This piece joins a model grab's turning column to the hanger above it. The datum is the middle of its underside, Z up.

- **Column:** 5.6 mm across, its top 0.15 mm below the datum, turning endlessly about Z. A steel pin fixed in it holds your part: journal 2.15 mm, head 3 mm across and 0.6 mm thick, with the head's underside 1.6 mm above the datum. An O-ring 2 x 0.8 on the journal gives drag at about 16% squeeze.
- **Hanger:** a boss 3.4 mm round and 3.45 mm wide, swinging about an X axis at z = 8.3 on a 1.5 mm pin. The pin's far end is a 1 mm tenon, peened over.
- **Hose:** a twin cord, 1.15 mm across, at x = −7.8. It should seem to feed a slewing motor.

The pin's head goes in from above. The pull is 10 N; 5,000 a year, painted.

A disc for the rotator and two cheeks for the hanger make one zinc die casting. It is cast upright and parted where disc and block are widest. The gate is in the end of the block.

The disc is 10.4 mm across and 2.2 mm thick, so the pin's head lies flush in a 3.3 mm counterbore. Underneath, a gland 3.5 mm across and 1 mm deep leaves (3.5 − 2.15) / 2 = 0.675 mm for the 0.8 mm cord. A 30° lead-in helps the ring in. Between gland and counterbore 0.6 mm of floor remains; 10 N shears it with 10 / (π × 3 × 0.6) = 1.8 MPa.

The cheeks stand 3.6 mm apart at the disc, so the 3 mm pin head passes between them. With 1° of draft they are 3.81 mm apart at the swing axis. Both are drilled in line for the tenon, and the near one is then opened to 1.55 mm.

The side block is the imitation motor, with a 1.2 mm hole for the hose.

The part in FreeCAD (millimetres):

```python
"""Rotator head."""

import FreeCAD as App
import Part
from FreeCAD import Vector
from math import cos, radians, sin, tan

EDGE = 0.35  # rounding of cast edges
BLEND = 0.25  # where cheeks, disc and block join
DRAFT = 1
RECESS_DRAFT = 5
DRILL_POINT = 118
LEAD_IN = 0.2  # 90 degree countersink where the hanger's pin or the hose goes in
PIN_HOLE = 1.55  # in the near cheek
TENON_HOLE = 1.05
PEEN_D = 1.6  # the peened head, in a countersink
DISC_D, DISC_T = 10.4, 2.2
BLOCK_END, BLOCK_W, BLOCK_Z, BLOCK_T, BLOCK_CORNER = 9.1, 5, 1.4, 2.1, 0.7
YOKE_IN, YOKE_OUT, YOKE_R, YOKE_FOOT, YOKE_LEAN = 1.8, 3.1, 1.6, 3.7, 5
SWING_Z = 8.3
HOSE_X, HOSE_HOLE = 7.8, 1.2
JOURNAL_HOLE = 2.2
RING_ROOM_D, RING_ROOM_H = 3.5, 1  # its gland: 16% squeeze, 3% on its outside, 70% full
RING_LEAD, RING_LEAD_ANGLE = 0.3, 30
CAP_T = 0.6
CAP_ROOM_D = 3.3


def slope(angle):
    return tan(radians(angle))


YOKE_THINNING = (SWING_Z - DISC_T) * slope(DRAFT)
HANGER_FORK = (YOKE_IN + YOKE_THINNING, YOKE_OUT - YOKE_THINNING)


def rim_edges(part, axis):
    """The edges of the broad faces that look along the axis."""
    broad = [f for f in part.Faces if isinstance(f.Surface, Part.Plane) and abs(f.normalAt(0, 0).dot(axis)) > 0.99]
    return [e for f in broad for e in f.Edges]


def sharp_edges(part):
    """The inside corners of a part that aren't rounded yet."""
    part_faces = [(face, face.Edges) for face in part.Faces]
    found = []
    for edge in part.Edges:
        faces = [face for face, edges in part_faces if any(e.isSame(edge) for e in edges)]
        if len(faces) < 2:
            continue
        middle = edge.valueAt(edge.getParameterByLength(edge.Length / 2))
        a, b = [f.normalAt(*f.Surface.parameter(middle)) for f in (faces[0], faces[-1])]
        if a.getAngle(b) > radians(8) and part.isInside(middle + (a - b).normalize() * 0.03, 1e-6, False):
            found.append(edge)
    return found


def drafted_slab(z, inner, outer, angle=DRAFT):
    """A slab from x = inner to x = outer at the height z, which thins upwards."""
    reach = 30
    lean = reach * slope(angle)
    points = [(inner - lean, -reach), (inner + lean, reach), (outer - lean, reach), (outer + lean, -reach)]
    outline = [Vector(x, -reach, z + up) for x, up in points]
    return Part.Face(Part.makePolygon(outline + outline[:1])).extrude(Vector(0, 2 * reach, 0))


def turned(points):
    """A solid of revolution about Z, from the (radius, z) points of its half section."""
    outline = [Vector(x, 0, z) for x, z in points]
    return Part.Face(Part.makePolygon(outline + outline[:1])).revolve(Vector(0, 0, 0), Vector(0, 0, 1), 360)


def drill_way(start, along, d, depth, sink):
    """What a twist drill takes out, to that depth at its full diameter, under a 90 degree countersink of the diameter sink."""
    mouth = [(0, -LEAD_IN), (sink / 2, -LEAD_IN), (sink / 2, 0), (d / 2, (sink - d) / 2)] if sink else [(0, 0), (d / 2, 0)]
    way = turned(mouth + [(d / 2, depth), (0, depth + d / 2 / slope(DRILL_POINT / 2))])
    way.Placement = App.Placement(Vector(start), App.Rotation(Vector(0, 0, 1), Vector(along)))
    return way


def drill_ways(holes):
    """A hole is (start, along, diameter, depth, countersink or None)."""
    return [drill_way(*hole) for hole in holes]


def fork_holes(middle, along, fork):
    """For a pivot pin that comes in that way: both ears are drilled in line for its tenon, and the near one is then opened out."""
    way = Vector(along)
    near, far = Vector(middle) - way * fork[1], Vector(middle) + way * fork[1]
    return [(far, way * -1, TENON_HOLE, 2 * fork[1] + 0.5, PEEN_D), (near, way, PIN_HOLE, fork[1], PIN_HOLE + 2 * LEAD_IN)]


def make_yoke_cheek():
    lean = radians(YOKE_LEAN)
    foot = Vector(0, YOKE_FOOT, DISC_T - 0.4)
    crown = Vector(0, YOKE_R * cos(lean), SWING_Z + YOKE_R * sin(lean))
    # the flank's arc is tangent to the crown
    outward = Vector(0, cos(lean), sin(lean))
    chord = foot - crown
    flank_r = chord.dot(chord) / (2 * chord.dot(outward))
    centre = crown + outward * flank_r
    waist = centre + ((crown + foot) * 0.5 - centre).normalize() * flank_r

    def opposite(p):
        return Vector(p.x, -p.y, p.z)

    outline = Part.Wire([
        Part.Arc(opposite(crown), Vector(0, 0, SWING_Z + YOKE_R), crown).toShape(),
        Part.Arc(crown, waist, foot).toShape(),
        Part.LineSegment(foot, opposite(foot)).toShape(),
        Part.Arc(opposite(foot), opposite(waist), opposite(crown)).toShape(),
    ])
    cheek = Part.Face(outline).extrude(Vector(DISC_D / 2, 0, 0))
    cheek = cheek.common(drafted_slab(DISC_T, YOKE_IN, YOKE_OUT)).Solids[0]
    return cheek.makeFillet(EDGE, [e for e in rim_edges(cheek, Vector(1, 0, 0)) if e.CenterOfMass.z > DISC_T])


def rotator_head_holes():
    return [((0, 0, DISC_T - CAP_T), (0, 0, -1), JOURNAL_HOLE, DISC_T, None),
            ((-HOSE_X, 0, BLOCK_Z + BLOCK_T), (0, 0, -1), HOSE_HOLE, BLOCK_T + 0.5, HOSE_HOLE + 2 * LEAD_IN),
            *fork_holes((0, 0, SWING_Z), (-1, 0, 0), HANGER_FORK)]


drilled = True

cheek = make_yoke_cheek()

disc = Part.makeCylinder(DISC_D / 2, DISC_T)
disc = disc.makeFillet(EDGE, [e for e in disc.Edges if isinstance(e.Curve, Part.Circle)])

block = Part.makeBox(BLOCK_END - (YOKE_IN + YOKE_OUT) / 2, BLOCK_W, BLOCK_T, Vector(-BLOCK_END, -BLOCK_W / 2, BLOCK_Z))
corners = [e for e in block.Edges
           if abs(e.Vertexes[0].Z - e.Vertexes[-1].Z) > BLOCK_T / 2 and e.CenterOfMass.x < -YOKE_OUT]
block = block.makeFillet(BLOCK_CORNER, corners)
block = block.makeFillet(EDGE, [e for e in rim_edges(block, Vector(0, 0, 1)) if e.CenterOfMass.x < -YOKE_OUT])

head = disc.fuse(block).removeSplitter()
head = head.multiFuse([cheek, cheek.rotated(Vector(0, 0, 0), Vector(0, 0, 1), 180)]).removeSplitter().Solids[0]
head = head.makeFillet(BLEND, sharp_edges(head))

# gland
r, lean = RING_ROOM_D / 2, (RING_ROOM_H - RING_LEAD) / 2 * slope(DRAFT)
gland = turned([(0, 0), (r + RING_LEAD * slope(RING_LEAD_ANGLE), 0), (r + lean, RING_LEAD), (r - lean, RING_ROOM_H), (0, RING_ROOM_H)])
head = head.cut(gland)

cap_room_h = CAP_T + BLEND
cap_room = Part.makeCone(CAP_ROOM_D / 2, CAP_ROOM_D / 2 + cap_room_h * slope(RECESS_DRAFT), cap_room_h, Vector(0, 0, DISC_T - CAP_T))
head = head.cut(cap_room)

if drilled:
    head = head.cut(drill_ways(rotator_head_holes()))

result = head
Part.show(result)
```
